Open half of a toy quadcopter's pull-out battery case. The 10 g case must stay latched in a 1 m fall, yet release by hand.

Datum: middle of its nose's lower edge; y to tail, z up; mm.
- Bay: 19.6 wide, stops overhead at z 9.35; two ribs at x ±7.1 stop the nose at y -0.06. Its floor is 0.9 thick, top at z -0.05.
- Floor opening: 15.8 wide, from y 51.1, its rear edge at y 54.5 the catch; behind that, a 9 wide slot to the tail.
- Tail opening: 19.8 wide at z 11.65, each side widening 3° downward; outer skin y 58.5. Ground: z -11.6.
- Cell: 16 x 36 x 7, needing 0.7 to swell.
- Plug through the nose: 4.6 x 3.4, centre z 6.8, key 1.2 x 0.7 below.
- Lid: 0.7 thick, six hooks 3 wide at y 8, 20.5, 33, barbs 0.4, catching 0.7 below the rim.

Tools: two slides at most. 200,000 a year.

A latch that bends at every battery change calls for PP, and one moulding can hold cell, plug and latch. Walls are 0.8 mm. The rim is at 0.8 + 7 + 0.7 = 8.5 mm, so the lid ends at 9.2, under the stops. Ribs centre the cell and keep it off the plug, and the plug's notch has a keyway.

The latch is a tongue cut free in the floor, 15 mm wide, 1.3 mm thick and 14 mm long. Two square-backed barbs under it, 0.85 mm high, drop into the floor opening and bear on the catch. Lifting them 0.8 mm by a push from below, as when the case slides in, takes 3EI/L³ x 0.8, about 4 N with L = 13 mm to the barbs and PP at 1,300 MPa, and strains the root by about 1 %.

A 4.4 mm ridge under the tip and a fixed lip 2 mm behind it are pinched together. That lifts the barbs and gives the fingers a grip. The pinch bends the tongue by a moment of 2EI/L² x 0.8, about 34 N mm; with the fingers 3.3 mm below the tongue's middle it takes about 10 N, which a hand still manages. The end plate closes the tail opening and follows its slope. One slide on each side forms the windows for the hooks.

The part in build123d (millimetres):

```python
"""Battery tray."""

import math
from functools import cache
from build123d import *

WIDTH, LENGTH, CORNER_R, BOW = 105, 89, 21, 0.4
WALL = 0.9
DRAFT = 1
RIB_DRAFT = 0.5
PLAY = 0.1
LEAD_IN = 0.3
SHUT_DRAFT = 3
HEM_Z = 11
TOP = 34  # above everything
FLOOR_Z = 10.7  # underside of the bay's floor, from the ground
BAY_Z = FLOOR_Z + WALL
BATTERY_Y, BATTERY_Z = -14, BAY_Z + 0.05
CASE_WIDE = 19.2
CASE_LONG = 57.6
CASE_WALL = 0.8
CASE_CORNER = 0.6
TAIL_HIGH = 5.5
BAY_PLAY = 0.2
CASE_ROOT = CASE_WALL + 0.13  # the drafted walls at the floor
NOTCH_WIDE = 19.8
NOTCH_Z = 23.3
NOTCH_GAP = 0.5
CELL_WIDE, CELL_LONG, CELL_THICK, CELL_Y, SWELL = 16, 36, 7, 3.4, 0.7  # pouch cell 701636, with a tenth of its thickness free to swell
CELL_STOP_X = 5
CELL_RIB_YS = (14, 27)
TRAY_HIGH = CASE_WALL + CELL_THICK + SWELL
LID_LONG = CELL_Y + CELL_LONG + 0.3 + CASE_ROOT
HOOK_YS = (8, 20.5, 33)
HOOK_WIDE = 3
HOOK_LONG = 2.1
HOOK_CATCH = 0.7
HOOK_X = CASE_WIDE / 2 - CASE_WALL - 0.09
POWER_PLUG_WIDE = 4.6
POWER_PLUG_HIGH = 3.4
POWER_KEY = 1.2
POWER_KEY_HIGH = 0.7
LATCH_WIDE = 15
LATCH_THICK = 1.3
LATCH_ROOT = LID_LONG + 0.5
LATCH_TIP = 55.2
LATCH_SLOT = 1
BARB_Y = 54.2
BARB_LONG = 2.6
BARB_WIDE = 2.6
BARB_HIGH = 0.85
THUMB_WIDE, THUMB_LONG, THUMB_HIGH, PINCH_GAP = 8, 1.2, 4.4, 2  # the latch's ridge, the fixed pull lip behind it, and the room between them


def both_sides(solids):
    return [*solids, *(s.mirror(Plane.YZ) for s in solids)]


def drafted(plan, root, tip, draft=RIB_DRAFT):
    """Each face of the plan drawn from height root to height tip, growing slimmer by the draft."""
    faces = [f if f.normal_at().Z > 0 else -f for f in plan.faces()]
    solids = [Solid.extrude_taper(f, (0, 0, abs(tip - root)), draft) for f in faces]
    return [(s if tip > root else s.mirror(Plane.XY)).moved(Location((0, 0, root))) for s in solids]


def rib(x0, x1, y0, y1, root, tip, draft=RIB_DRAFT):
    """A drafted rib whose tip has the given plan."""
    grow = abs(tip - root) * math.tan(math.radians(draft))
    with BuildSketch() as plan:
        with Locations(((x0 + x1) / 2, (y0 + y1) / 2)):
            Rectangle(abs(x1 - x0) + 2 * grow, abs(y1 - y0) + 2 * grow)
    return drafted(plan.sketch, root, tip, draft)[0]


def along_x(outline, x0, x1):
    """An outline in y and z, drawn from x0 to x1."""
    with BuildPart() as prism:
        with BuildSketch(Plane.YZ.offset(x0)):
            Polygon(*outline, align=None)
        extrude(amount=x1 - x0, dir=(1, 0, 0))
    return prism.solid()


@cache
def outline(inset):
    """The plan of the aircraft's outer skin: straight sides, bowed nose and tail."""
    x, y = WIDTH / 2 - inset, LENGTH / 2 - inset
    corner = y - BOW * (x / (WIDTH / 2 - CORNER_R)) ** 2
    with BuildSketch() as plan:
        with BuildLine():
            ThreePointArc((-x, -corner), (0, -y), (x, -corner))
            Line((x, -corner), (x, corner))
            ThreePointArc((x, corner), (0, y), (-x, corner))
            Line((-x, corner), (-x, -corner))
        make_face()
        fillet(plan.vertices(), CORNER_R - inset)
    return plan.sketch


@cache
def drum(inset):
    """The outer skin's drafted outline as a solid, in the aircraft's coordinates."""
    return drafted(outline(inset), HEM_Z - 1, TOP, DRAFT)[0]


def hook_windows():
    """The windows in the tray's left wall that the lid's hooks catch in."""
    low, high = TRAY_HIGH - HOOK_LONG - PLAY, TRAY_HIGH - HOOK_CATCH
    return [Solid.make_box(3, HOOK_WIDE + 2 * PLAY, high - low, Plane((HOOK_X - 0.3, y - HOOK_WIDE / 2 - PLAY, low))) for y in HOOK_YS]


half, plate_top, lip_y = CASE_WIDE / 2, NOTCH_Z - NOTCH_GAP - BATTERY_Z, LATCH_TIP + LATCH_SLOT
with BuildPart() as end_plate:
    add(rib(-CASE_WIDE, CASE_WIDE, CASE_LONG - 0.05, CASE_LONG + 2, HEM_Z - BATTERY_Z, plate_top))
    with BuildSketch(Plane.XZ):  # its sides follow the tail opening, down to the underside of the tray
        head, notch_top = NOTCH_WIDE / 2 - BAY_PLAY, NOTCH_Z - BATTERY_Z
        foot = head + notch_top * math.tan(math.radians(SHUT_DRAFT))
        side = [(foot - 0.02, -1), (foot, 0), (head, notch_top)]
        Polygon(*side, *[(-x, z) for x, z in reversed(side)], align=None)
    extrude(amount=-2 * CASE_LONG, mode=Mode.INTERSECT)
    chamfer(end_plate.edges().group_by(Axis.Z)[-1].sort_by(Axis.Y)[0], LEAD_IN)
    add(drum(0).moved(Location((0, -BATTERY_Y, -BATTERY_Z))), mode=Mode.INTERSECT)
with BuildPart() as tray:
    with BuildSketch(mode=Mode.PRIVATE) as plan:
        Rectangle(CASE_WIDE, CASE_LONG + 0.3, align=(Align.CENTER, Align.MIN))
        chamfer(plan.vertices().group_by(Axis.Y)[0], CASE_CORNER)
    add(drafted(plan.sketch, 0, TRAY_HIGH))
    # The cell's closed room, and the open tail behind it
    add([rib(CASE_ROOT - half, half - CASE_ROOT, y0, y1, TRAY_HIGH + 1, CASE_WALL) for y0, y1 in ((CASE_ROOT, LID_LONG - CASE_ROOT), (LID_LONG + 0.1, CASE_LONG + 1))], mode=Mode.SUBTRACT)
    add(rib(-CASE_WIDE, CASE_WIDE, LID_LONG + 1, CASE_LONG - 2, TRAY_HIGH + 1, TAIL_HIGH), mode=Mode.SUBTRACT)
    add([end_plate.part, *both_sides([rib(CELL_STOP_X, CELL_STOP_X + CASE_WALL, CASE_WALL / 2, CELL_Y - 0.15, CASE_WALL / 2, TAIL_HIGH)])])  # two ribs keep the cell off the plug
    add(both_sides([rib(CELL_WIDE / 2 + PLAY, half - CASE_WALL / 2, y - CASE_WALL / 2, y + CASE_WALL / 2, CASE_WALL / 2, TAIL_HIGH) for y in CELL_RIB_YS]))  # four more centre it between the lid's hooks
    add(both_sides(hook_windows()), mode=Mode.SUBTRACT)
    # The plug's notch has a keyway, so that the plug goes in one way up only
    seat = TRAY_HIGH - POWER_PLUG_HIGH
    add([rib(-wide / 2 - PLAY, wide / 2 + PLAY, -1, 2, TRAY_HIGH + 1, z) for wide, z in ((POWER_PLUG_WIDE, seat), (POWER_KEY, seat - POWER_KEY_HIGH - PLAY))], mode=Mode.SUBTRACT)
    # The latch: a thick tongue cut free in the floor, with two square-backed barbs
    with BuildSketch():
        with Locations((0, LATCH_ROOT)):
            Rectangle(LATCH_WIDE + 2 * LATCH_SLOT, lip_y - LATCH_ROOT, align=(Align.CENTER, Align.MIN))
    extrude(amount=CASE_WALL, mode=Mode.SUBTRACT)
    with Locations((0, LID_LONG - 0.2)):
        Box(LATCH_WIDE, LATCH_TIP - LID_LONG + 0.2, LATCH_THICK, align=(Align.CENTER, Align.MIN, Align.MIN))
    add(both_sides([along_x([(BARB_Y - BARB_LONG, 0), (BARB_Y - 0.5, -BARB_HIGH), (BARB_Y, -BARB_HIGH), (BARB_Y, 0)], LATCH_WIDE / 2 - BARB_WIDE, LATCH_WIDE / 2)]))
    # A ridge under the tongue's tip and a fixed lip behind it: pinched together they lift the barbs, and the fingers pull by them
    add([rib(-THUMB_WIDE / 2, THUMB_WIDE / 2, y, y + THUMB_LONG, 0, -THUMB_HIGH) for y in (lip_y + PLAY - PINCH_GAP - THUMB_LONG, lip_y + PLAY)])

result = tray.part
```
